A leaning post carries the tablet of a small robot. Feet on its left and right tie it to the hull; design the right one. Sizes are in mm from the point where the post's centre line meets the hull's roof.

- Post: 20 square tube, leaning 20° to the rear. Two M3 bolts cross it from side to side, 9 above the roof, 1.5 ahead of the datum and 8.5 behind it.
- Roof: flat plastic, 2.5 thick, reaching 17.5 out from the post's side. It has 3.4 holes 21 ahead and 21 behind, 9 out from the post's side.
- A deck lies 15.5 above the roof. A rubber cable grommet sits in it, its centre 33 behind the datum and 10 to the right; its rim, 17 across, hangs 1.5 below the deck.
- Load: 3 N m fore and aft when the robot brakes hard, shared by both feet.
- One a year, used indoors.

Two flat faces at right angles, one against the post and one on the roof: stock angle already has that shape. A length of 15 x 15 x 1.5 mm 6063 angle is sawn off and drilled in a jig, with no bending.

Its 15 mm legs stay 0.5 mm under the deck and inside the roof's edge. The length is 56 mm, which leaves 5.3 mm of metal beyond each roof hole. Left square, the upright leg's rear upper corner would run into the rim of the deck's grommet, by 3.5 mm along and 1 mm in height. That corner is therefore sawn off at 45°, 6 mm along each edge, which clears the rim by 1 mm.

The upright leg has two 3.4 mm holes, 9 mm up. They are level with the roof although the post leans, so the foot needs no slanted cut for the lean and the post alone carries the angle.

The roof holes are 42 mm apart. Half the braking moment then pulls on a screw with 1.5 N m / 42 mm = 36 N, which is modest for 2.5 mm of plastic with a washer under it.

The model, in CadQuery:

```python
"""Right post foot. The origin lies on the roof at the post's right side, 10 mm to the right of the datum; X points to the rear, Y to the right and Z up."""

import cadquery as cq

SHEET = 1.5  # sheet, and the wall of angles and tubes
CLEAR = {2: 2.2, 2.5: 2.9, 3: 3.4}  # clearance holes

FOOT_LEG, FOOT_L, FOOT_BOLTS, FOOT_SCREWS, FOOT_SCREW_OUT = 15, 56, [(-1.5, 9), (8.5, 9)], (-21, 21), 9
FOOT_CORNER = 6  # cut off the flange's rear upper corner, to clear the rim of the deck's grommet


def angle_bar(leg, start, end):
    """Stock angle along X: its corner is the axis, its web lies on z = 0 and its flange on y = 0."""
    return (
        cq.Workplane("YZ", origin=(start, 0, 0))
        .polyline([(0, 0), (leg, 0), (leg, SHEET), (SHEET, SHEET), (SHEET, leg), (0, leg)])
        .close()
        .extrude(end - start)
    )


foot = (
    angle_bar(FOOT_LEG, -FOOT_L / 2, FOOT_L / 2)
    .cut(
        cq.Workplane("XY")
        .pushPoints([(x, FOOT_SCREW_OUT) for x in FOOT_SCREWS])
        .circle(CLEAR[3] / 2)
        .extrude(SHEET)
    )
    .cut(
        cq.Workplane("XZ")
        .pushPoints(FOOT_BOLTS)
        .circle(CLEAR[3] / 2)
        .extrude(-SHEET)
    )
    .edges("|Y and >X and >Z")
    .chamfer(FOOT_CORNER)
)

result = foot
```
